This is the metal core of a sewer crawler's wheel, between a bolted-on hub and a moulded tyre. The crawler pulls better the more it weighs. Stations run inwards from the hub flange's seat.

- Hub: a 52 mm flange at 0, and a 31.94 mm spigot from 0 to 6. Four M3 screws, 8 mm long, pass its 3 mm flange on a 40 mm circle.
- A fixed 30 mm boss reaches out to 6.5, and a fixed shield to 9.6. The rim turns clear of both.
- Tyre: polyurethane, 86 mm outside, bonded on. It must not creep off sideways.
- Torque: up to 5.2 N m on one wheel.
- Wet, gritty sewage.
- 900 a year.

Stainless 303 turns well, stands sewage and adds useful weight, about 0.2 kg a wheel. The rim is turned from bar.

Its 32 mm bore centres on the hub's spigot and clears the 30 mm boss by 1 mm all round. A width of 9 mm leaves 0.6 mm to the shield.

The four M3 threads are cut right through, so the screws engage 5 mm and grit can be pushed out. At 20 mm radius, 5.2 N m puts 65 N on each screw.

The outside is 70 mm, which leaves 8 mm of tyre under the tread. A 5 mm chamfer on the outer edge lets the tyre wrap onto the outer face, so it can't creep inwards and has more area to bond to. Outwards, a plain rim would have nothing but the bond to hold the tyre. So a square groove runs round the 70 mm outside, 2 mm wide and 1.5 mm deep, from 6 to 8. The tyre fills it as it is moulded, and the rib this forms bears on the groove's wall if the bond lets go. The tyre's designer is asked to add that rib to the tyre's drawing.

CAD program (build123d, mm):

```python
"""Wheel rim. z runs outwards from the crawler's centre plane; the hub flange's seat is at z = 53."""

import math
from build123d import *

DOWN = (0, 0, -1)
CUT = Mode.SUBTRACT
LEAD_IN = 0.4
TYRE_IN = 44
RIM_R, RIM_BORE, RIM_OUT = 35, 32, 53
TYRE_KEY_IN, TYRE_KEY_OUT, TYRE_KEY_DEEP = 45, 47, 1.5  # the tyre fills this groove, which keeps it from creeping outwards
HUB_SCREW_R, HUB_SCREW_ANGLES = 20, (20, 110, 200, 290)


def polar(radius, degrees):
    return radius * math.cos(math.radians(degrees)), radius * math.sin(math.radians(degrees))


def section(corners):
    """Half a turned section, (radius, station) a corner; a third number chamfers that corner."""
    points = []
    for k, corner in enumerate(corners):
        here = Vector(corner[0], 0, corner[1])
        beside = [Vector(c[0], 0, c[1]) for c in (corners[k - 1], corners[(k + 1) % len(corners)])]
        points += [here + (b - here).normalized() * corner[2] for b in beside] if len(corner) > 2 else [here]
    return Face(Wire.make_polygon(points))


def drilled(mouths, way, *steps, lead=0):
    """Holes along way; each step is (diameter, depth), lead the 90 degree countersink at the mouth."""
    corners, top = [(0, 0)], 0
    for diameter, depth in steps:
        corners += [(diameter / 2 + lead, 0), (diameter / 2, lead)] if lead and not top else [(diameter / 2, top)]
        corners, top = corners + [(diameter / 2, depth)], depth
    drill = Solid.revolve(section(corners + [(0, top)]), 360, Axis.Z)
    with Locations(*[Plane(mouth, z_dir=way) for mouth in mouths]):
        add(drill, mode=CUT)


with BuildPart() as rim:
    revolve(section([(RIM_BORE / 2, TYRE_IN, LEAD_IN), (RIM_R, TYRE_IN), (RIM_R, TYRE_KEY_IN), (RIM_R - TYRE_KEY_DEEP, TYRE_KEY_IN),
                     (RIM_R - TYRE_KEY_DEEP, TYRE_KEY_OUT), (RIM_R, TYRE_KEY_OUT), (RIM_R, RIM_OUT, 5), (RIM_BORE / 2, RIM_OUT, LEAD_IN)]), Axis.Z)
    drilled([(*polar(HUB_SCREW_R, a), RIM_OUT) for a in HUB_SCREW_ANGLES], DOWN, (3, RIM_OUT - TYRE_IN))

result = rim.part
```
